Between the shaft of a 10 mm surgical instrument and its gripping end, this link gives the tip two bending axes, 13 mm apart and at right angles, each moving 40° both ways. Above, it turns in a fork with a 6.4 mm slot and a rounded end of 5 mm radius, on two 2 mm stubs of 316 stainless steel that reach 1.15 mm into it; below, it must hold a 6.3 mm wide tongue on two similar stubs, 3 mm long, flush with the 10 mm outside and welded into it by laser. Two 0.5 mm ropes, brazed into the link, turn it at a lever of 3.3 mm with up to 145 N, four more ropes and a thin lead pass through to the parts below and can press the upper stubs with about 440 N in all, everything touches body fluids, and eight are needed a year.

A wet, highly loaded part only 19.9 mm long calls for stainless steel, and eight a year are milled from Nitronic 60 bar.

The four ropes for the next joints have to cross the upper axis near its centre, and the jaws' two the lower axis as well, or bending the link would pull them. That rules out a pin right through the upper joint. The link turns on two short stubs in blind seats instead, with the ropes' way between them. The way is 2 mm wide below, where its mouth is rounded to 5 mm radius, ten times the rope's thickness. At the top, though, the drum's curve would cut such a rounding off after 30°, so at 40° of bend the ropes would turn the last 10° over a sharp edge, which would fray them. A smaller radius alone would cut away drum that the link's own ropes need: they meet it 18.5° above the level of its axis, and so wind up to 58.5° at full bend. So the way tapers to 1.6 mm at the top, without a step, which still holds four ropes and the lead, and its upper mouth has a radius of 3.1 mm that begins 0.6 mm above the axis. That reaches 40.8°, leaves the drum whole up to 59.4°, and is no tighter than the drum. The model below doesn't include the stubs.

The upper tongue is a drum of 3.05 mm radius, which with half a rope gives the 3.3 mm lever. The link's own two ropes end in small holes beside the tongue's foot. With 440 N on two stubs, the pressure is 220 / (2 × 1.15) = 96 MPa. That is too much for 316 turning on 316, which galls from about 14 MPa, so the joint could seize. The link is therefore made of Nitronic 60, a stainless steel that stands over 200 MPa against 316, resists pitting by salt as well as 316 does, and can be welded and brazed too. The lower stubs turn in the tongue below under the other four ropes' 295 N, or 147.5 / (2 × 1.15) = 64 MPa, so that tongue's designer is asked for Nitronic 60 as well.

The lower end is a fork with 1.8 mm cheeks and a rounded outside. The shoulder under the tongue lies 5.3 mm from the upper axis, so it clears the 5 mm end of the fork above at any angle.

The part in CadQuery (millimetres):

```python
"""Tip link. The origin lies on the instrument's axis, 244 mm above the link's upper axis; the gripping end is toward -z."""

import math
import cadquery as cq

SHAFT_D = 10
TIP_PITCH = -244
TIP_YAW = -257
TIP_SLOT = 6.4
TIP_ROOM = 5.3
TIP_DRUM = 3.05
TIP_PIN = 2
TIP_WAY, TIP_THROAT, TIP_BEND = 2, 9, 5  # the ropes' way, its throat above a fork's pin, and the radius of its lower mouth, 10 ropes
DRUM_WAY, DRUM_THROAT, DRUM_BEND = 1.6, 0.6, 3.1  # the same in the drum, above its axis: the mouth guides the ropes through 40 degrees
ROPE_HOLE = 0.7
ROPE_ANCHOR = (3.45, 2)


def tip_mouth(throat, end, way=TIP_WAY, bend=TIP_BEND):
    """The rounded mouth of the ropes' way, from the height of its throat to that of its end: the arc's start, middle and end."""
    angle = math.asin((end - throat) / bend)
    return [
        (way / 2 + bend * (1 - math.cos(a)), throat + bend * math.sin(a))
        for a in (0, angle / 2, angle)
    ]


TONGUE_HALF, STUB_SEAT = TIP_SLOT / 2 - 0.05, 1.3

top = TIP_PITCH
bottom = TIP_YAW
shoulder = top - TIP_ROOM

# the round body with its ball end
r = SHAFT_D / 2
low = math.radians(-60)
link = (
    cq.Workplane("XZ")
    .moveTo(0, shoulder)
    .lineTo(r, shoulder)
    .lineTo(r, bottom)
    .threePointArc(
        (r * math.cos(low / 2), bottom + r * math.sin(low / 2)),
        (r * math.cos(low), bottom + r * math.sin(low)),
    )
    .lineTo(0, bottom + r * math.sin(low))
    .close()
    .revolve(360, (0, 0, 0), (0, 1, 0))
)

# the tongue with its drum
tongue = (
    cq.Workplane("XZ")
    .moveTo(-TIP_DRUM, shoulder)
    .lineTo(-TIP_DRUM, top)
    .threePointArc((0, top + TIP_DRUM), (TIP_DRUM, top))
    .lineTo(TIP_DRUM, shoulder)
    .close()
    .extrude(TONGUE_HALF, both=True)
)
link = link.union(tongue)

# the stub pins' seats
for side in (1, -1):
    seat = (
        cq.Workplane("XZ", origin=(0, side * TONGUE_HALF, top))
        .circle((TIP_PIN + 0.05) / 2)
        .extrude(side * STUB_SEAT)
    )
    link = link.cut(seat)

# the rope anchors
anchors = (
    cq.Workplane("XY", origin=(0, 0, shoulder))
    .pushPoints([(ROPE_ANCHOR[0], 0), (-ROPE_ANCHOR[0], 0)])
    .circle(ROPE_HOLE / 2)
    .extrude(-ROPE_ANCHOR[1])
)
link = link.cut(anchors)

# the way tapers from throat to throat
lower = tip_mouth(bottom + TIP_THROAT, bottom + TIP_ROOM)
upper = tip_mouth(top + DRUM_THROAT, top + TIP_DRUM + 0.2, DRUM_WAY, DRUM_BEND)
way = (
    cq.Workplane("XZ")
    .moveTo(0, bottom + TIP_ROOM)
    .lineTo(*lower[2])
    .threePointArc(lower[1], lower[0])
    .lineTo(*upper[0])
    .threePointArc(upper[1], upper[2])
    .lineTo(0, top + TIP_DRUM + 0.2)
    .close()
    .revolve(360, (0, 0, 0), (0, 1, 0))
)
link = link.cut(way)

# the fork's slot and pin hole
slot = cq.Workplane("XY", origin=(0, 0, bottom + TIP_ROOM)).rect(TIP_SLOT, 20).extrude(-20)
pin = cq.Workplane("YZ", origin=(0, 0, bottom)).circle(TIP_PIN / 2).extrude(10, both=True)

result = link.cut(slot).cut(pin)
```
